- Sits at the end of a belt conveyor, where blocks halt. It keeps fingers out of the gap by the belt and squares each block for a gripper.
- Datum: the inner face of the end plate, at belt height. The belt is 290 mm wide, between side walls 304 mm apart.
- The belt is flat until 50 mm before the plate, then curves down on a 42 mm radius.
- The gap over the belt must stay under 5 mm where fingers can enter.
- Gripper fingers come down 31 mm beyond the block, to 36 mm above the belt.
- Fixing: three M5 x 25 screws through the 12 mm plate, 120 mm apart and 8 mm above belt height.
- Blocks up to 5 kg arrive at 0.2 m/s.
- 30 a year.

Both tasks fall to one edge. The bar reaches 45 mm out from the end plate, so blocks stop there and the fingers get their 31 mm with room to spare. At that edge the belt has dropped only 0.3 mm into its curve. With the underside 3 mm above belt height, the gap is 3.3 mm, safely below 5 mm.

A 10 mm thickness puts the screws, on the bar's mid-plane, at the required 8 mm. It also keeps the top at 13 mm, 23 mm below the fingertips. The length of 300 mm covers the belt and leaves 2 mm to each side wall.

That is a piece of 6061-T6 flat bar, sawn and anodised. The screws reach 13 mm past the plate, so three M5 threads, 15 mm deep, are tapped into the rear edge in a jig. No screw head lies in the blocks' way.

The part in build123d (millimetres):

```python
"""Nip bar. y = 0 lies on the end plate's inner face; z = 0 is the underside, 3 mm above belt height."""

from itertools import product as combinations
from build123d import *

Y = Vector(0, 1, 0)
UNDER = (Align.CENTER, Align.CENTER, Align.MAX)


def both(v, centre=0):
    return (centre - v, centre + v)


def row(count, pitch, centre=0):
    return [centre + (k - (count - 1) / 2) * pitch for k in range(count)]


def grid(xs, ys, zs=0):
    """Every point with one of these x, y and z."""
    return list(combinations(*(v if isinstance(v, (list, tuple)) else [v] for v in (xs, ys, zs))))


PITCH = {3: 0.5, 4: 0.7, 5: 0.8, 6: 1, 8: 1.25, 10: 1.5, 12: 1.75, 14: 1.5, 16: 2, 22: 1, 25: 1.5}  # M14, M22 and M25 are fine
DRUM_L = 300
NIP_BAR = (DRUM_L, 45, 10)
NIP_SCREWS_X = row(3, 120)


def facing(point, out):
    """A place at the point whose z looks out of the face."""
    return Plane(origin=point, z_dir=out).location


def drill(points, out, d, depth):
    with Locations(*[facing(p, out) for p in points]):
        Cylinder(d / 2, depth, align=UNDER, mode=Mode.SUBTRACT)


def tap(points, out, m, depth):
    """A blind thread over its deeper core hole."""
    drill(points, out, m, depth)
    drill(points, out, round(m - PITCH[m], 1) if m != 8 else 6.8, depth + 3 * PITCH[m])


def slab(xs, ys, thickness, corner=0):
    """A rectangle between two x and two y, raised from z = 0."""
    with BuildSketch() as outline:
        with Locations((sum(xs) / 2, sum(ys) / 2)):
            Rectangle(abs(xs[1] - xs[0]), abs(ys[1] - ys[0]))
        if corner:
            fillet(outline.vertices(), corner)
    extrude(outline.sketch, thickness)


length, width, thickness = NIP_BAR
with BuildPart() as p:
    slab(both(length / 2), (-width, 0), thickness)
    tap(grid(NIP_SCREWS_X, 0, thickness / 2), Y, 5, 15)

result = p.part
```
